We need the back and both sides of an indoor wall cabinet for mains switchgear, including the upright parts of its door frame. Datum: centre of the front face, x right, y to the rear, z up.

Top and bottom panels, 248.2 wide, are welded between your sides. Their outer faces are at z ±160 and their rear edges at y 139.1. Their front rails are 24 deep, step back at z ±136 to y 16, and end in an 11 mm lip. They meet your frame on 45° mitres from (x 102.8, z 137.8) to (123.2, 158.2), and the same in the other corners.

The door is 197 × 267 and wants a 2.5 mm gap. Its lock-side edge closes at y 16, where it needs a stop. A lock cam reaches x 99 and passes at y 17.7, pulling forward with up to 52 N. The cabinet, about 5 kg, hangs from two lugs welded behind the top edge at x ±73. Four M5 studs for the mounting plate are welded inside the back at x ±69, z -109 and 108, and an M5 earth stud inside the left side at y 60, z -100. 3,000 a year.

Back, sides, stiles and door stops can all be one folded strip, so the only long welds left are those to the end panels. I use 0.91 mm DC01, laser cut and bent eight times. It welds and paints well, and at 3,000 a year it needs no press tool.

Each side runs forward from the back, turns in 24 mm as the stile, steps back 16 mm and ends in an 11 mm lip. That gives an opening 202 mm wide, which is the door plus 2.5 mm each side. The lip ends at x 90, so the cam overlaps it by 9 mm. Its rear face is at y 16.9, which leaves the cam 0.8 mm before paint. The lip also covers the door gap and stiffens the stile.

Every bend has an inside radius of one thickness. The front folds are cut back to the 45° mitres, and the recess and lip stop at z ±136 to let the end rails in. The back is left plain, as lugs and studs are welded on.

The part in build123d (millimetres):

```python
"""Shell. Back and sides in one, each side with its stile, recess and door stop."""

from build123d import *

WIDTH, DEPTH, HEIGHT = 250, 140, 320
SHEET = 0.91
HALF, BEND = SHEET / 2, 2 * SHEET
FRAME, RECESS, LIP = 24, 16, 11
OPEN_X, OPEN_Z = WIDTH / 2 - FRAME, HEIGHT / 2 - FRAME
CUT = Mode.SUBTRACT


def folded(points, t, z0, z1, plane=Plane.XY):
    """Sheet folded along its middle line, from z0 to z1."""
    with BuildSketch(plane.offset(z0)) as section:
        with BuildLine():
            FilletPolyline(*points, radius=1.5 * t)
        trace(line_width=t)
    extrude(section.sketch, z1 - z0, dir=plane.z_dir)


side = [(WIDTH / 2 - HALF, DEPTH - HALF), (WIDTH / 2 - HALF, HALF), (OPEN_X + HALF, HALF), (OPEN_X + HALF, RECESS + HALF), (OPEN_X - LIP, RECESS + HALF)]
with BuildPart() as part:
    folded([(-x, y) for x, y in reversed(side)] + side, SHEET, -HEIGHT / 2, HEIGHT / 2)
    with BuildSketch(Plane.XZ):  # mitres
        Polygon((0, OPEN_Z), (OPEN_X + BEND, OPEN_Z), (OPEN_X + BEND, OPEN_Z + BEND), (WIDTH / 2 - BEND, HEIGHT / 2 - BEND), (WIDTH / 2 - BEND, HEIGHT), (0, HEIGHT), align=None)
        mirror(about=Plane.YZ)
        mirror(about=Plane.XZ)
    extrude(amount=-2 * RECESS, mode=CUT)

result = part.part
```
